- Holds the main switch at the rim of a robot's lower deck, where a student presses it from outside.
- Datum: on the deck, below the switch's front; x outward, z up.
- Switch: a snap-in rocker for a cut-out of 11 x 28.6 in a 2 mm panel, long side level, centre at z = 24. Its bezel is 14 x 31. Behind the panel its spring legs spread to 29.6, and body and tabs reach 24 back.
- Deck: M3 threads at (−9, 9) and (−9, −9).
- Upper deck 50 above.
- Thumb force: 15 N inward.
- 400 a year.

A push at 24 mm height bends an upright wall backward, so the wall needs bracing, while the switch needs a thin panel. The wall is 4 mm thick and thinned to 2 mm only behind the cut-out, over 13 x 33 mm, where the legs snap in.

Two 2.4 mm gussets run from the wall's top to the end of a 15 mm foot. They stand 33.2 mm apart, outside the legs, and leave the back open for the tabs.

The push tips the piece about the foot's rear edge, 6 mm behind the screws: 15 × 24 / 6 = 60 N, shared by two M3 screws.

I print it in PLA with the wall's outer face on the bed. The cut-out then comes out true, and foot and gussets rise without supports.

CAD program (CadQuery, mm):

```python
"""Switch mount. A wall between two gussets, into which the main switch snaps from outside.."""

import cadquery as cq

M3_CLEAR = 3.4
EAR_H = 4.4
SWITCH_HOLE, SWITCH_PANEL, SWITCH_ROOM = (11, 28.6), 2, (13, 33)  # snap-in rocker 31 x 14
SWITCH_WALL = (4, 38, 35)
SWITCH_Z = 24
SWITCH_FOOT, SWITCH_GUSSET, SWITCH_SCREWS = 15, 2.4, [(-9, -9), (-9, 9)]

SWITCH_SEAT = cq.Plane(origin=(0, 0, SWITCH_Z), xDir=(0, 0, 1), normal=(1, 0, 0))

t, w, h = SWITCH_WALL

part = (
    cq.Workplane("XZ")
    .polyline([(0, 0), (0, h), (-t, h), (-SWITCH_FOOT, EAR_H), (-SWITCH_FOOT, 0)])
    .close()
    .extrude(w / 2, both=True)
)

between_gussets = cq.Workplane("XY", origin=(-SWITCH_FOOT, 0, EAR_H)).box(
    SWITCH_FOOT - t, w - 2 * SWITCH_GUSSET, h - EAR_H, centered=(False, True, False)
)
screws = cq.Workplane("XY").pushPoints(SWITCH_SCREWS).circle(M3_CLEAR / 2).extrude(EAR_H)
switch_hole = cq.Workplane(SWITCH_SEAT).rect(*SWITCH_HOLE).extrude(-t)
switch_room = (
    cq.Workplane(SWITCH_SEAT)
    .workplane(offset=-SWITCH_PANEL)
    .rect(*SWITCH_ROOM)
    .extrude(SWITCH_PANEL - t)
)

result = part.cut(between_gussets).cut(screws).cut(switch_hole).cut(switch_room)
```
